- Left foot of a 1.35 kg walking robot; swings freely sideways on its pivot.
- Datum: sole, under the pivot's middle; x outboard, y back, z up.
- Pivot: M4 x 40 socket screw along y at z = 15, with 9 mm washers and a locknut.
- Between its supports turns the ankle's eye, 18 mm across and 20 long.
- Two rubber bumpers, 8.5 across and 5.6 high, limit the swing. They stand at (15.5, ±6.2) with their bases at z = 8, each on an M2 x 8 screw that has 1.1 mm of rubber under its head.
- The other foot's pivot is 76.4 inboard with the legs straight; the feet must not touch.
- Load: all 13 N on any edge of the foot.
- Smooth indoor floors; 20 a year.

A full plate would be heavier, so the sole is a cross with four prongs. They reach 61 mm forward, 41 back, 50 outboard and only 30 inboard. With the pivots 76.4 mm apart, that leaves 16.4 mm between the feet.

It prints in PLA, sole down. The middle is 8 mm thick and the prongs thin to about 5 mm. The full weight on the toe gives 13 × 36 = 470 N mm where the slope starts, under 3 MPa. The toe and outer prong fall in 0.2 mm terraces, one layer each.

Two lugs hold the pivot, 20.8 mm apart for the 20 mm eye, and a round hollow between them gives the eye 0.5 mm. The front lug is deeper and sinks the screw's head. The bore lies flat in the print, so it is drilled through both lugs in line. The bumper screws go into brass inserts.

The part in FreeCAD (millimetres):

```python
"""Left foot."""

import math

import FreeCAD as App
import Part
from FreeCAD import Vector

PIVOT_Z = 15  # foot pivot above the sole
CLEAR = 2.4
INSERT_D = 3
INSERT_L = 4
M4_CLEAR = 4.3
LEAD_IN = 0.5
CHEEK_W = 20
LUG_D = 18
FOOT_T, FOOT_EDGE, FOOT_TIP_R, FOOT_CROTCH_R = 8, 1.8, 5, 3
FOOT_RIB = 0.2  # each terrace on the two long prongs is one layer high
TOE, TOE_W, TOE_T = 61, 19, 4.5
HEEL, HEEL_W, HEEL_T = 41, 19, 5.5
OUTER, OUTER_W, OUTER_T, OUTER_ROUND = 50, 21, 5.5, 4
INNER, INNER_W, INNER_T = 30, 18, 4.5
ROOT_X, ROOT_OUT_Y, ROOT_IN_Y = 15, 20, 12
LUG_IN, LUG_OUT, LUG_BLEND = CHEEK_W / 2 + 0.4, 21, 1.5
WASHER_SEAT, HEAD_BORE = 16.2, 9.6
BUMPER_X = 15.5
BUMPER_Y = 6.2


def rods(axis, places, d, span):
    """Round bosses or holes along an axis; places are in the other two coordinates, in the order x, y, z."""
    k = "xyz".index(axis)
    direction = (Vector(1, 0, 0), Vector(0, 1, 0), Vector(0, 0, 1))[k]
    length = abs(span[1] - span[0])
    return [Part.makeCylinder(d / 2, length, Vector(*p[:k], min(span), *p[k:]), direction) for p in places]


def both(v):
    return (-v, v)


def edges_at(shape, centres):
    """The edges whose middles are at the given points."""
    return [e for e in shape.Edges if any(e.CenterOfMass.distanceToPoint(c) < 0.01 for c in centres)]


def profile_bar(axis, wire, half):
    """A side profile, drawn in the XZ plane, extruded both ways and turned to run along its axis."""
    bar = Part.Face(wire).translated(Vector(0, -half, 0)).extrude(Vector(0, 2 * half, 0))
    return bar.rotated(Vector(0, 0, 0), Vector(0, 0, 1), 90) if axis == "y" else bar


def slope_profile(start, tip, t, r):
    """The space above a prong that slopes down to its tip, with the crest rounded."""
    side = math.copysign(1, tip - start)
    angle = math.atan2(FOOT_T - t, abs(tip - start))
    x, z = start - side * r * math.tan(angle / 2), FOOT_T - r
    a, b, c = [Vector(x + side * r * math.sin(v), 0, z + r * math.cos(v)) for v in (0, angle / 2, angle)]
    end = 2 * tip - start
    lines = Part.makePolygon([c, Vector(end, 0, 2 * t - FOOT_T), Vector(end, 0, FOOT_T + 1), Vector(0, 0, FOOT_T + 1), Vector(0, 0, FOOT_T), a])
    return Part.Wire(lines.Edges + [Part.Arc(a, b, c).toShape()])


def foot_lug(outer):
    """A round-topped lug in front of the yoke's eye, blended into the plate."""
    r, y = LUG_D / 2, -LUG_IN
    sides = Part.makePolygon([Vector(-r, y, PIVOT_Z), Vector(-r, y, 2), Vector(r, y, 2), Vector(r, y, PIVOT_Z)])
    top = Part.Arc(Vector(r, y, PIVOT_Z), Vector(0, y, PIVOT_Z + r), Vector(-r, y, PIVOT_Z)).toShape()
    lug = Part.Face(Part.Wire(sides.Edges + [top])).extrude(Vector(0, LUG_IN - outer, 0))

    def face_edges(at_y):
        return [e for e in lug.Edges if abs(e.CenterOfMass.y - at_y) < 0.01 and e.CenterOfMass.z > 2.1]

    lug = lug.makeFillet(LUG_BLEND, face_edges(-outer))
    lug = lug.makeChamfer(LEAD_IN, face_edges(-LUG_IN))

    span = (-outer + LUG_BLEND, -LUG_IN - LEAD_IN)
    width = LUG_D + 2 * LUG_BLEND
    blend = Part.makeBox(width, span[1] - span[0], 2 * LUG_BLEND, Vector(-width / 2, span[0], FOOT_T - LUG_BLEND))
    for hollow in rods("y", [(x, FOOT_T + LUG_BLEND) for x in both(width / 2)], 2 * LUG_BLEND, span):
        blend = blend.cut(hollow)
    return lug.fuse(blend).removeSplitter()


def make_left_foot():
    far = 2 * TOE
    tips = [(-TOE_W / 2, -TOE), (TOE_W / 2, -TOE), (OUTER, -OUTER_W / 2), (OUTER, OUTER_W / 2), (HEEL_W / 2, HEEL), (-HEEL_W / 2, HEEL), (-INNER, INNER_W / 2), (-INNER, -INNER_W / 2)]
    roots = [(ROOT_X, -ROOT_OUT_Y), (ROOT_X, ROOT_OUT_Y), (-ROOT_X, ROOT_IN_Y), (-ROOT_X, -ROOT_IN_Y)]
    plan = [Vector(*p, 0) for k in range(4) for p in (tips[2 * k], tips[2 * k + 1], roots[k])]
    part = Part.Face(Part.makePolygon(plan + plan[:1])).extrude(Vector(0, 0, FOOT_T))
    for corners, r in ((tips, FOOT_TIP_R), (roots, FOOT_CROTCH_R)):
        part = part.makeFillet(r, edges_at(part, [Vector(*p, FOOT_T / 2) for p in corners]))

    # each prong slopes down to its tip
    slopes = (("y", -LUG_OUT - 4, -TOE, TOE_T), ("x", ROOT_X + 7, OUTER, OUTER_T), ("y", LUG_OUT + 4, HEEL, HEEL_T), ("x", -ROOT_X - 4, -INNER, INNER_T))
    for axis, start, tip, t in slopes:
        part = part.cut(profile_bar(axis, slope_profile(start, tip, t, 12), far)).removeSplitter()

    # the upper edges of the side walls, which stand on the sole
    walls = [f for f in part.Faces if f.BoundBox.ZMin < 1]
    part = part.makeFillet(FOOT_EDGE, [e for f in walls for e in f.Edges if e.BoundBox.ZMin > 1])
    part = part.makeChamfer(0.3, [e for e in part.Edges if e.BoundBox.ZMax < 0.1])

    # the outer prong's tip rounds down
    x, z = OUTER - OUTER_ROUND, OUTER_T - OUTER_ROUND + 0.2
    tip_round = Part.makeBox(FOOT_T, 2 * OUTER_W, FOOT_T, Vector(x, -OUTER_W, z))
    tip_round = tip_round.cut(rods("y", [(x, z)], 2 * (OUTER_ROUND + 0.2), both(OUTER_W))[0])
    part = part.cut(tip_round)

    for axis, start, tip, t in slopes[:2]:  # ribs across the toe and the outer prong
        run = (tip - start) * FOOT_RIB / (FOOT_T - t)
        treads = [(start + (k + end - 0.25) * run, FOOT_T - (k + 1) * FOOT_RIB) for k in range(math.ceil((FOOT_T - t) / FOOT_RIB) + 1) for end in (0, 1)]
        steps = [Vector(u, 0, v) for u, v in [(treads[0][0], FOOT_T + 1), *treads, (treads[-1][0], FOOT_T + 1)]]
        part = part.cut(profile_bar(axis, Part.makePolygon(steps + steps[:1]), far))

    part = part.fuse(foot_lug(LUG_OUT)).removeSplitter()
    part = part.fuse(foot_lug(WASHER_SEAT).rotated(Vector(0, 0, 0), Vector(0, 0, 1), 180)).removeSplitter()

    pivot = [(0, PIVOT_Z)]
    bumpers = [(BUMPER_X, y) for y in both(BUMPER_Y)]
    holes = rods("y", pivot, LUG_D + 1, both(LUG_IN))  # room for the yoke's eye
    holes += rods("y", pivot, M4_CLEAR, both(LUG_OUT))
    holes += rods("y", pivot, HEAD_BORE, (-WASHER_SEAT, -LUG_OUT - 1))
    holes += rods("z", bumpers, INSERT_D, (FOOT_T - INSERT_L, FOOT_T))
    holes += rods("z", bumpers, CLEAR, (0, FOOT_T))
    for hole in holes:
        part = part.cut(hole)
    return part.removeSplitter()


result = make_left_foot()
Part.show(result)
```
